Design the sliding post that carries one end of a gantry crane's beam. It runs in a square sleeve with a 104.8 mm bore, 660 mm long, and rests on a 25 mm cross pin 51 mm below the sleeve's mouth and 2,081 mm above the floor. A plate is welded on its top, with gussets reaching 122 mm down one face. The top must reach 3.3 m above the floor and come down to 2.5 m, in steps of 200 mm or less, without the post touching the floor. The pin carries 34 kN, or 25 kN at rated load, and a side pull of 2.67 kN at the beam may bend the post, with its moment growing from zero at the floor. Yearly number: 1,000.

Square tube keeps its direction in the sleeve and welds well to the top plate. I take S355, 101.6 mm square with a 6.35 wall, which has 1.6 mm of play a side.

Ten 28 mm holes at 152.4 mm put the top between about 2,301 and 3,673 mm. The first is 222 mm down: gussets, sleeve mouth and the play in the holes need 175, and the rest is clearance. Below the last hole 636 mm remain, so the post fills the sleeve even at full height. That makes it 2,230 mm long, and at the lowest setting it ends 71 mm above the floor.

The first hole is the weakest section in a side pull. There 2.67 kN x 3.45 m gives about 178 N/mm2, plus 13 from the load, against a yield of 355. Each hole is drilled through both walls in one pass, so the pin lies level.

CAD program (CadQuery, mm):

```python
"""Upright. The origin is in the middle of its top end, not on the floor; the post runs down from it, along -z."""

import cadquery as cq

POST, POST_L, POST_R = 101.6, 2230, 12
POST_WALL = 6.35
HOLE_D, HOLE_PITCH, HOLES, TOP_HOLE = 28, 152.4, 10, 222
HOLE_DROPS = [TOP_HOLE + i * HOLE_PITCH for i in range(HOLES)]


def rounded_bar(size, radius):
    return cq.Workplane("XY").rect(size, size).extrude(-POST_L).edges("|Z").fillet(radius)


bore = rounded_bar(POST - 2 * POST_WALL, POST_R - POST_WALL)
holes = (
    cq.Workplane("YZ")
    .pushPoints([(0, -drop) for drop in HOLE_DROPS])
    .circle(HOLE_D / 2)
    .extrude(POST, both=True)
)

result = rounded_bar(POST, POST_R).cut(bore).cut(holes)
```
